A small toy robot has an egg-shaped body in two halves. This front half closes it, carries the loudspeaker and shows a round badge. Millimetres: x across, y rearward from the seam, z up from the floor.
- Rear half: screw seats at x ±17.4, y 1, z 42.2 and x ±9.4, y 7.5, z 7.9. Tapping screws 2 x 20 come from behind through floors 1.2 thick.
- Speaker: 20 across, front rim at y -20.9, z 31; its sound must get out.
- Badge: 30 across, 1.2 thick, centred at z 27.2, flush with the skin, with 1.6 pegs at z 23 and z 37. A lyre-shaped groove, 1.7 wide, goes through it and lets the sound out. Behind the groove's two upper ends, at x ±7.9 and from z 36.5 up to the rim, straps 4.2 wide reach 1.75 below the skin.
- Arm necks: 6 across at y 0, z 38.5.
- Axle bearings: bosses 4.7 across at y -3.7, z 13, that enter from the seam.
- Wheels: 26 across, 7 wide, centred at x ±22 on that axle.
- Gear case: between the wheels, its front at y -15.6 at x ±11, z 27 to 34. This half must hold it upright.
- Power switch: in the rear half at x -18.3, z 33.9, 3.7 wide and 8.6 high, its inner end at y 11.4. This half must back it.
- Head: its floor lies at z 48.6 over a round opening 44.6 across. Two lugs hang from it, with 4.25 holes for the upper screw bosses, from y -1.65 to y -0.05.
- Battery box: part of the rear half, 30.2 wide from z 2 to z 35. Its lower corners stand out of the egg at the seam, and this half must meet them.
- The skin is in full view and must show no sink marks.
- It survives drops of 0.85 m.
- Needed: 200,000 a year.

Everything this half meets arrives along y, so I let every feature draw along y and the mould needs no side core. It is ABS, 1.4 mm thick, from a cavity with a matt spark-eroded texture, VDI 3400 no. 39.

Sink marks need both thin feet and the texture. A polished skin of 1.4 mm hides a wall of only about 0.8 mm. A screw boss with a solid foot would hold a ball 2.8 mm across, 1.4 mm more than the skin. ABS shrinks there by some 5% of its volume, so the mark would be about 1.4 x 0.05 = 0.07 mm deep, more than a texture hides.

So the bosses are cored until 1 mm of skin is left. Grooves thin the skin to 1 mm round their feet, beside the rib behind the power switch and on the wheel's side of the arch walls. Where the arch walls stand on the visible skin, they are 0.8 mm thick at the seam and 1.2 mm at the foot; walls that start at 1.2 mm would reach 1.6 mm.

The walls of the bosses are still 1.5 mm thick at the foot and the rib 1.6 mm, and the skin meets them at a slant. The thickest spot left is about 2.1 mm across, so its mark is about 0.7 x 0.05 = 0.035 mm deep. Texture no. 39 is about 0.04 mm from peak to valley and covers that; no. 36, at 0.03 mm, would not. The margin is small, and the grooves weaken the skin, so the first mouldings must be checked at these feet for marks, and again after the drops.

This texture needs 4 degrees of draft. The skin has them at the feet of all the bosses and walls, except in the last 1.9 mm before the seam, which stays smooth. There the arch's roof is only 0.8 mm thick, which a smooth skin hides. The wall below it is 1.2 mm thick, to carry the axle, but forms the edge of the wheel's opening, which cools it from outside too. The flat bottom, which has 1 degree, and the slope round the neck opening, up to 5.5 mm from the seam, have too little draft and stay smooth as well; no boss or wall stands on them. I ask the rear half's designer for the same texture, so that the halves match.

The screws reach 20 - 1.2 = 18.8 mm into their bosses. Each boss is 4 mm across behind a tapered mouth and cored 20 to 21 mm deep: a clearance hole for the first 10 mm, then a 1.6 mm pilot whose end follows the skin. The coring clears the screw's tip by at least 0.4 mm, or 0.8 mm measured along the screw, and takes out the boss's thick middle, but the wall that is left round it is still thicker than the skin.

The badge lies in a recess 1.2 mm deep, with a gap of 0.4 mm all round and a 1.2 mm floor behind it. Two curved slots, 1.1 mm wide, let the sound through that floor. A ring centres the speaker, and three pads set its rim.

The axle bosses slide into slots that open at the seam. The arm necks lie in half-round seats there, so closing the body traps them.

The model, in FreeCAD:

```python
"""Front shell."""

import FreeCAD as App
import Part
from FreeCAD import Vector
from math import cos, hypot, radians, sin, sqrt, tan

WALL = 1.4  # the skin is matt outside, VDI 3400 no. 39, to hide the feet of walls and bosses
RIB = 1.2
DRAFT = 0.6
BOSS_D, PILOT_D, CLEAR_D = 4.0, 1.6, 2.3  # for 2 mm tapping screws
PEG_D = 1.6  # locating pegs
PLAY = 0.12
LEAD_IN = 0.3
DECK_Z = 48.6  # underside of the head's floor
NECK_R = 22.3  # the body's top opening
BELLY = ((5, 1), 15, ((27, 55.5), (68, 28)))  # where the profile starts (radius, height), its heading, and its arcs (radius, angle)
BOTTOM_Z = 1.8
SHOULDER_SLOPE, SHOULDER_EDGE_R = 20, 0.8
FACET = ((27.8, 47.4), (25.8, 42), (25.8, 33), (27.2, 26))  # the flat under each arm: x, z
FACET_DRAFT = 5
BADGE_D, BADGE_Z, BADGE_T, BADGE_GAP, BADGE_EDGE_R = 30, 27.2, 1.2, 0.4, 0.5
LYRE_R = 10.5
LYRE_Z = 26.4
LYRE_W = 1.7
LYRE_NECK_X = 8
LYRE_NECK_Z = 35.2
LYRE_TOP_Z = 36.8
BADGE_PEGS_Z = (23, 37)
SPEAKER_D, SPEAKER_Y, SPEAKER_Z = 20, -20.9, 31
UPPER_SCREW_X, UPPER_SCREW_Z, UPPER_BOSS_Y = 17.4, 42.2, 1
LOWER_SCREW_X, LOWER_SCREW_Z, LOWER_BOSS_Y = 9.4, 7.9, 7.5
BOSS_STEP = 10
BOSS_CORE_L = 22  # cut short where the skin begins
SHELL_SCREWS = [(s * x, y, z) for x, y, z in ((UPPER_SCREW_X, UPPER_BOSS_Y, UPPER_SCREW_Z), (LOWER_SCREW_X, LOWER_BOSS_Y, LOWER_SCREW_Z)) for s in (1, -1)]
KEEL_X, KEEL_Z, KEEL_TOP_Z, KEEL_CORNER_R = 15.1, 2, 35, 2
SWITCH_X = -18.3
SWITCH_Y = 15
SWITCH_BODY = (3.7, 3.6, 8.6)
ARM_Z = 38.5
ARM_NECK_D = 6
ARM_HEAD_X = 23.9
ARM_PLAY = 0.2
WHEEL_D = 26
AXLE_Y, AXLE_Z = -3.7, WHEEL_D / 2  # 6.3 ahead of the centre of mass: the tail stays down on a slope of 10 degrees, or braked at up to 1.8 m/s2
ARCH_R, ARCH_X, ARCH_ROOF_Z = 14.3, 17.25, 27.8
ARCH_EDGE_Z, ARCH_THIN_T = 19, 0.8  # up to this height the arch's wall edges the wheel's opening; above, it stands on the visible skin and is thinner
GROOVE_W, GROOVE_SKIN = 1.0, 1.0  # of the grooves beside the feet, and the skin left under them
AXLE_BOSS_D = 4.7
X, Y, Z = Vector(1, 0, 0), Vector(0, 1, 0), Vector(0, 0, 1)


def slope(angle):
    return tan(radians(angle))


def pin(start, way, d, length, draft=DRAFT):
    """A round boss or hole, d across at start, that widens by its draft along way."""
    if draft:
        return Part.makeCone(d / 2, d / 2 + length * slope(draft), length, start, way)
    return Part.makeCylinder(d / 2, length, start, way)


def block(x0, x1, z0, z1, y0, y1, draft=DRAFT):
    """A rib or pocket along y, from y0 forward to y1, that widens by its draft."""
    x0, x1 = sorted((x0, x1))
    grow = (y0 - y1) * slope(draft)
    return Part.makeWedge(x0 - grow, y1, z0 - grow, z0, x0, x1 + grow, y0, z1 + grow, z1, x1)


def tangent_arc(start, way, end):
    """An arc that leaves start along the unit vector way."""
    chord = end - start
    bisector = way + chord * (1 / chord.Length)
    middle = start + bisector * (chord.Length / bisector.dot(bisector))
    return Part.Arc(start, middle, end).toShape()


def trunk(inset=0.0):
    """The front half of the body as a solid, inset from its skin."""
    def out(heading):
        return Vector(sin(radians(heading)), 0, -cos(radians(heading)))

    (x, z), heading, ((r1, angle1), (r2, angle2)) = BELLY
    knee = heading + angle1
    centre1 = Vector(x, 0, z) - out(heading) * r1
    centre2 = centre1 + out(knee) * (r1 - r2)
    first = centre1 + out(heading) * (r1 - inset)
    joint = centre1 + out(knee) * (r1 - inset)

    # the shoulder's edge is rounded about corner
    edge_r = 0 if inset else SHOULDER_EDGE_R
    up = Vector(sin(radians(SHOULDER_SLOPE)), 0, cos(radians(SHOULDER_SLOPE)))
    down_slope = Vector(up.z, 0, -up.x)
    rise = (Vector(NECK_R, 0, DECK_Z) - centre2).dot(up) - inset - edge_r
    corner = centre2 + up * rise + down_slope * sqrt((r2 - inset - edge_r) ** 2 - rise ** 2)
    side_way = (corner - centre2).normalize()
    side_end = centre2 + side_way * (r2 - inset)
    shoulder = corner + up * edge_r
    top = DECK_Z - inset / cos(radians(SHOULDER_SLOPE)) + 3 * slope(SHOULDER_SLOPE)

    edges = [
        Part.Arc(first, centre1 + out(heading + angle1 / 2) * (r1 - inset), joint).toShape(),
        Part.Arc(joint, centre2 + out(knee + angle2 / 2) * (r2 - inset), side_end).toShape(),
    ]
    if edge_r:
        edges.append(Part.Arc(side_end, corner + (side_way + up).normalize() * edge_r, shoulder).toShape())
    edges += Part.makePolygon([shoulder, Vector(NECK_R - 3, 0, top), Vector(0, 0, top), Vector(0, 0, first.z), first]).Edges
    half = Part.Face(Part.Wire(edges)).revolve(Vector(0, 0, 0), -Z, 180)

    bottom = BOTTOM_Z + inset
    corners = [(1, bottom - slope(1)), (-40, bottom + 40 * slope(1)), (-40, -5), (1, -5), (1, bottom - slope(1))]
    waste = [Part.Face(Part.makePolygon([Vector(-40, y, z) for y, z in corners])).extrude(X * 80)]
    for side in (1, -1):
        a, b, c, d = [Vector(side * (x - inset + slope(FACET_DRAFT)), 1, z) for x, z in FACET]
        edges = [Part.makeLine(b, c), tangent_arc(c, -Z, d)]
        edges += Part.makePolygon([d, Vector(side * 32, 1, d.z), Vector(side * 32, 1, a.z), a]).Edges
        edges.append(tangent_arc(b, Z, a))
        waste.append(Part.Face(Part.Wire(edges)).extrude(Vector(-side * slope(FACET_DRAFT), -1, 0) * 22))
    return half.cut(waste)


def keel(length, taper):
    """The front end of the battery box, which runs straight down the back."""
    outlines = []
    for y in (0, -length):
        inset = -y * slope(taper)
        r = KEEL_CORNER_R + 0.6 - inset
        x, z0, z1 = KEEL_X - inset - r, KEEL_Z + inset + r, KEEL_TOP_Z - inset - r
        corners = [[Vector(cx + r * cos(radians(angle + turn)), y, cz + r * sin(radians(angle + turn))) for turn in (0, 45, 90)]
                   for cx, cz, angle in ((x, z1, 0), (-x, z1, 90), (-x, z0, 180), (x, z0, 270))]
        edges = []
        for i, corner in enumerate(corners):
            edges += [Part.Arc(*corner).toShape(), Part.makeLine(corner[2], corners[(i + 1) % 4][0])]
        outlines.append(Part.Wire(edges))
    return Part.makeLoft(outlines, True, True)


def arch_slab(side, x0, x1, top):
    """A wall along y beside a wheel, thicker toward the skin."""
    return block(side * x0, side * x1, 0, top, 0, -28)


def axle_slot(x, length, r):
    """A slot round the axle, open toward the rear shell."""
    low, high = Vector(x, AXLE_Y, AXLE_Z - r), Vector(x, AXLE_Y, AXLE_Z + r)
    edges = [Part.Arc(low, Vector(x, AXLE_Y - r, AXLE_Z), high).toShape()]
    edges += Part.makePolygon([high, Vector(x, 0, high.z), Vector(x, 0, low.z), low]).Edges
    return Part.Face(Part.Wire(edges)).extrude(X * length)


def wheel_arch(side):
    """The room that a wheel takes out of the shell."""
    return axle_slot(0, side * 60, ARCH_R).cut(arch_slab(side, -ARCH_X, ARCH_X, 40).translated(Vector(0, 0, -5)))


def arm_seat(side):
    return pin(Vector(side * (ARM_HEAD_X - 0.5), 0, ARM_Z), X * side, ARM_NECK_D + ARM_PLAY, 40, 0)


def foot_grooves():
    """They thin the front's skin beside the feet of bosses, arch walls and switch rib, against sink marks."""
    feet = [pin(Vector(x, y, z), -Y, BOSS_D + 2 * GROOVE_W, 32, 0) for x, y, z in SHELL_SCREWS]
    feet += [block(side * (ARCH_X - 0.8), side * (ARCH_X + 0.6), ARCH_EDGE_Z, ARCH_ROOF_Z, 0, -28, 0) for side in (1, -1)]
    feet.append(block(SWITCH_X - 1.7 - GROOVE_W, SWITCH_X - 0.7 + GROOVE_W, ARCH_ROOF_Z + 0.4, ARCH_ROOF_Z + RIB + 3.6 + GROOVE_W, 0, -28, 0))
    room = trunk(GROOVE_SKIN)
    return [foot.common(room) for foot in feet]


def half_shell():
    """What front and rear shell share: skin, wheel arches and arm seats."""
    core = trunk(WALL / 2)
    shell = trunk().cut([trunk(WALL), pin(Vector(0, 0, DECK_Z - 4), Z, 2 * NECK_R, 12, 0)])
    shell = shell.cut(foot_grooves())  # before the walls, which fill their own part again
    inner_x = ARCH_X - RIB
    for side in (1, -1):
        walls = [
            arch_slab(side, inner_x, ARCH_X, ARCH_EDGE_Z),
            arch_slab(side, inner_x, inner_x + ARCH_THIN_T, ARCH_ROOF_Z + ARCH_THIN_T),
            block(side * inner_x, side * 30, ARCH_ROOF_Z, ARCH_ROOF_Z + ARCH_THIN_T, 0, -28),
        ]
        shell = shell.fuse([wall.common(core) for wall in walls]).removeSplitter()
        shell = shell.cut([wheel_arch(side), arm_seat(side)])
    return shell.removeSplitter()


def lyre(width, foot_angle):
    """The two horns of the badge's lyre-shaped groove, down to foot_angle."""
    knee, half = 28, width / 2
    middle = (knee + foot_angle) / 2
    inner, outer = LYRE_R - half, LYRE_R + half
    horns = []
    for side in (1, -1):
        def on(angle, r):
            return Vector(side * r * cos(radians(angle)), -15, LYRE_Z + r * sin(radians(angle)))

        def heading(angle):
            return Vector(-side * sin(radians(angle)), 0, cos(radians(angle)))

        neck = Vector(side * LYRE_NECK_X, -15, LYRE_NECK_Z)
        chord = (neck - on(knee, LYRE_R)).normalize()
        end = chord * (2 * chord.dot(heading(knee))) - heading(knee)  # the horn's heading at its neck
        out = Vector(side * end.z, 0, -side * end.x) * half
        edges = [
            Part.Arc(on(foot_angle, inner), on(middle, inner), on(knee, inner)).toShape(),
            tangent_arc(on(knee, inner), heading(knee), neck - out),
            Part.Arc(neck - out, neck + end * half, neck + out).toShape(),
            tangent_arc(neck + out, -end, on(knee, outer)),
            Part.Arc(on(knee, outer), on(middle, outer), on(foot_angle, outer)).toShape(),
            Part.Arc(on(foot_angle, outer), on(foot_angle, LYRE_R) - heading(foot_angle) * half, on(foot_angle, inner)).toShape(),
        ]
        horns.append(Part.Face(Part.Wire(edges)).extrude(-Y * 15))
    return horns


def badge_disc(d):
    return pin(Vector(0, -12, BADGE_Z), -Y, d, 20, 0)


def badge_rim(piece, d):
    """The edges round the badge's axis, d across, that lie in the skin."""
    skin = trunk().Shells[0]
    rim = []
    for edge in piece.Edges:
        p = edge.valueAt((edge.FirstParameter + edge.LastParameter) / 2)
        if abs(hypot(p.x, p.z - BADGE_Z) - d / 2) < 0.01 and p.y < -13 and skin.distToShape(Part.Vertex(p))[0] < 0.1:
            rim.append(edge)
    return rim


def run_out(side, grow=0.0):
    """Where a horn of the groove runs out through the badge's rim."""
    x, half = side * (LYRE_NECK_X - 0.1), LYRE_W / 2 + 0.05 + grow
    return block(x - half, x + half, LYRE_TOP_Z - 0.3, BADGE_Z + BADGE_D / 2, -15, -30, 0)


core, recess_d = trunk(WALL / 2), BADGE_D + 2 * BADGE_GAP
backing = trunk(BADGE_T + RIB / 2)
shell = half_shell()
shell = shell.fuse(keel(WALL, 35).cut(core)).removeSplitter()
shell = shell.fuse(badge_disc(recess_d + 2 * RIB).common(core).cut(trunk(BADGE_T + RIB))).removeSplitter()
shell = shell.cut(badge_disc(recess_d).cut(trunk(BADGE_T))).removeSplitter()
shell = shell.makeFillet(BADGE_EDGE_R, badge_rim(shell, recess_d))
shell = shell.cut([run_out(side, RIB + PLAY).common(badge_disc(BADGE_D + PLAY)) for side in (1, -1)])  # for the badge's straps

# speaker seat, and two posts that hold the drive unit upright
centre = Vector(0, SPEAKER_Y + 1.8, SPEAKER_Z)
# the seams of the seat's cones lie at a post and at a horn of the lyre
seat = pin(centre, -Y, SPEAKER_D + 0.1 + 2 * RIB, 10).rotated(centre, Y, -80)
seat = seat.cut(pin(centre, -Y, SPEAKER_D + 0.2, 10, -DRAFT).rotated(centre, Y, -88))
supports = [seat]
for angle in (0, 120, 240):
    pad = block(-1.5, 1.5, SPEAKER_Z + SPEAKER_D / 2 - 1, SPEAKER_Z + SPEAKER_D / 2 + 0.5, SPEAKER_Y, -28)
    supports.append(pad.rotated(centre, Y, angle))
for side in (1, -1):
    supports.append(block(side * (SPEAKER_D / 2 + 0.3), side * (SPEAKER_D / 2 + 1.7), SPEAKER_Z - 3.5, SPEAKER_Z - 1, AXLE_Y - 12.2, -28))
shell = shell.fuse([support.common(backing) for support in supports]).removeSplitter()

# slots for the axle's bosses
shell = shell.cut([axle_slot(side * (ARCH_X - 2), side * 3, (AXLE_BOSS_D + 0.15) / 2) for side in (1, -1)])
shell = shell.cut(lyre(1.1, 24))
shell = shell.cut([pin(Vector(0, -20, z), -Y, PEG_D + 0.15, 10, 0) for z in BADGE_PEGS_Z])

# ribs and bosses end in the skin, but may reach into the rear shell
reach = core.fuse(Part.makeBox(60, 12, 50, Vector(-30, 0, 0)))

# the rib that backs the power switch
x0, x1, foot_z = SWITCH_X - 1.7, SWITCH_X - 0.7, ARCH_ROOF_Z + RIB + 0.3
keeper = block(x0, x1, foot_z, foot_z + 3.3, SWITCH_Y - SWITCH_BODY[1] - 0.1, -28)
foot = block(x0, x1, foot_z - 1.1, foot_z + 0.5, 0, -28)
shell = shell.fuse([keeper.common(reach), foot.common(core)]).removeSplitter()

# screw bosses
pilot_room = trunk(GROOVE_SKIN)
for x, y, z in SHELL_SCREWS:
    base = Vector(x, y - LEAD_IN, z)
    boss = pin(base, -Y, BOSS_D, 32).fuse(pin(base, Y, BOSS_D, LEAD_IN, -45))
    shell = shell.fuse(boss.common(reach)).removeSplitter()
    pilot = pin(Vector(x, y - BOSS_STEP, z), -Y, PILOT_D, BOSS_CORE_L - BOSS_STEP, -DRAFT).common(pilot_room)  # leaves no solid foot
    shell = shell.cut([pin(Vector(x, y, z), -Y, CLEAR_D, BOSS_STEP, -DRAFT), pilot])

result = shell.removeSplitter()
Part.show(result)
```
